- Carries the turning half of a drone's outrunner motor and centres its propeller.
- Datum: top face of the rotor bell's boss, z up toward the propeller.
- Bell: 10 mm bore from z = -6 to 0, fixed to the shaft.
- Below it, in order: a 2 mm collar with a 10.2 mm bore, a bearing, a 14 mm spacer, a second bearing. Both bearings are 10 × 22 × 6; the last inner ring ends at z = -34.
- A retaining disc, 13.5 across with a 4.5 mm hole, closes the stack from below.
- Propeller hub: 14 mm bore, 3.5 deep, sitting on z = 0.
- Thrust of 90 N along the axis, in either direction, at up to 5000 rpm. Drive torque goes from bell to hub directly.
- Rain and spray reach it; 400 needed yearly.

No drive torque passes through this shaft, so the bearings' bore sets its 10 mm diameter. Stainless 303 resists the rain and turns cleanly, and both journals can be cut in one chucking.

A head 13.96 mm across and 3 high does two jobs. It centres the hub with 0.04 mm of play, and its underside holds the bell down. The seat in the bell is 10.03 mm, a press fit; a short taper below it leads into the journal, over which the bearings must slide. A standard bearing's bore is 9.992 to 10.000 mm, so a 10.00 mm journal could be up to 0.008 mm too tight. The journal is therefore 9.98 to 9.99 mm, drawn at 9.985 mm, which leaves 0.002 to 0.020 mm of play.

The lower end has an M4 thread 9 mm deep for the retainer's screw. It stops at z = -33.7, 0.3 mm short of the last inner ring. Without that gap the retainer would seat on the shaft and leave the stack loose. Tightened, it draws rings, spacer, collar and bell against the head, so thrust is held both ways.

CAD program (build123d, mm):

```python
"""Rotor shaft."""

from functools import cache
from build123d import *

PITCH = {3: 0.5, 4: 0.7, 5: 0.8}
BASE_Z = 15
BEARING = (10, 22, 6)  # 6900
BELL_IN = 43
BELL_BOSS_TOP = 49
SPIGOT_D = 14
SPIGOT_H = 3
HIGH = (Align.CENTER, Align.CENTER, Align.MAX)


def facing(at, way):
    """A place whose z points along way."""
    return Plane(origin=at, z_dir=way).location


def bore(places, diameter, depth):
    """Holes that run down each place's -z."""
    with Locations(*places):
        Cylinder(diameter / 2, depth, align=HIGH, mode=Mode.SUBTRACT)


def tap(places, size, depth):
    """Blind threads, drilled three pitches deeper."""
    bore(places, size, depth)
    bore(places, size - PITCH[size], depth + 3 * PITCH[size])


def rounded(corners):
    """Outline through corners (x, y) or (x, y, radius)."""
    with BuildSketch() as outline:
        points = [c[:2] for c in corners]
        clockwise = sum((b[0] - a[0]) * (b[1] + a[1]) for a, b in zip(points, points[1:] + points[:1])) > 0
        Polygon(*(points[::-1] if clockwise else points), align=None)
        for x, y, radius in (c for c in corners if len(c) == 3):
            fillet(outline.vertices().sort_by_distance((x, y, 0))[0], radius)
    return outline.sketch


def turned(profile):
    """A piece revolved about z from its half section (r, z) or (r, z, radius)."""
    with BuildPart() as piece:
        revolve(Plane.XZ * rounded(profile), axis=Axis.Z)
    return piece.part


@cache
def make_rotor_shaft():
    """Its head centres the propeller; the retainer draws bell, collar, inner rings and spacer against it. The top face of the bell's boss, z = 0 in the brief, lies at z = 49 here."""
    r, seat = BEARING[0] / 2 - 0.0075, BEARING[0] / 2 + 0.015  # the journal, 9.98 to 9.99 across, slides in the bearings; the seat is pressed into the bell
    end, top = BASE_Z + 0.3, BELL_BOSS_TOP + SPIGOT_H
    with BuildPart() as shaft:
        add(turned([(0, end), (r - 0.5, end), (r, end + 0.5), (r, BELL_IN - 1), (seat, BELL_IN - 0.5), (seat, BELL_BOSS_TOP), (SPIGOT_D / 2 - 0.02, BELL_BOSS_TOP),
                    (SPIGOT_D / 2 - 0.02, top - 0.5), (SPIGOT_D / 2 - 0.52, top), (0, top)]))
        tap([facing((0, 0, end), (0, 0, -1))], 4, 9)
    return shaft.part


result = make_rotor_shaft()
```
